Two of these hold the soft foam body of a toy quadcopter down on its hard inner frame. They show on the deck, so they should look like part of it.

Heights are from the top of the frame's posts.

- Two posts, 16 mm apart, 3.2 mm across with a 0.3 mm bevel round the top, each with a pilot hole for a 1.4 × 5 mm screw. The head is 2.7 mm across and 1.15 mm high.
- The foam's seat lies 4.2 mm up, 21.8 × 5.6 mm, with a 5.2 mm hole over each post.
- The deck around it is slightly crowned and lies 4 to 5 mm up. Nothing should stand more than 1 mm proud of it.
- The foam must be gripped, but not crushed by a hard turn of the driver.
- In a fall the body pulls on each strap with 8 N.
- 400,000 a year, from a tool that opens straight.

Foam creeps under a screw head, so the screw must tighten on something hard. Each strap has two cups that reach down through the foam and land on the posts. The screw clamps the cup's 1.1 mm floor to the post. The strap's underside then stops 3.8 mm above the post, and the foam is squeezed by up to 0.4 mm however hard the screw is driven.

The plate is 21.6 × 5.4 × 1 mm. Outside the cups it bears on about 70 mm² of foam, so 8 N gives 0.11 MPa. Its top is flat and lies 4.8 mm up, within 1 mm of the crowned deck, and the screw heads sink into 3.2 mm wells.

A short flared skirt under each cup finds the post during assembly. Plate, wells and skirts all draw along one line, so ABS is moulded in a plain two-part tool.

The part in FreeCAD (millimetres):

```python
"""Deck strap. Its top lies at z = 0, and the posts end at z = -4.8; STRAP_TOP and POST_TOP are heights above the ground that the toy stands on."""

import FreeCAD as App
import Part
from FreeCAD import Vector

WALL = 1.1
CLEAR_D = 1.6
BOSS_D = 3.2
STRAP_X = 8
STRAP_L = 21.6
STRAP_W = 5.4
STRAP_T = 1
STRAP_TOP = 41.2
CUP_D = 5
CUP_BORE = 3.2
POST_TOP = 36.4

DOWN = Vector(0, 0, -1)

floor, r = POST_TOP + WALL - STRAP_TOP, CUP_D / 2
strap = Part.makeBox(STRAP_L, STRAP_W, STRAP_T, Vector(-STRAP_L / 2, -STRAP_W / 2, -STRAP_T))
strap = strap.makeFillet(1.5, [e for e in strap.Edges if e.BoundBox.ZLength > STRAP_T / 2])

# Two cups reach down through the foam, and each sits over a post of the frame
for x in (-STRAP_X, STRAP_X):
    foot = floor - WALL - 0.5
    cup = Part.makeCone(r, r - 0.07, -STRAP_T - foot, Vector(x, 0, -STRAP_T), DOWN)
    bore = Part.makeCone(CUP_BORE / 2, CUP_BORE / 2 - 0.07, -floor, Vector(x, 0, 0), DOWN)
    hole = Part.makeCylinder(CLEAR_D / 2, WALL, Vector(x, 0, floor), DOWN)
    socket = Part.makeCone(BOSS_D / 2 - 0.15, BOSS_D / 2 + 0.3, floor - WALL - foot,
                           Vector(x, 0, floor - WALL), DOWN)
    strap = strap.fuse(cup).removeSplitter()
    strap = strap.cut(bore).cut(hole).cut(socket)

result = strap.removeSplitter()
Part.show(result)
```
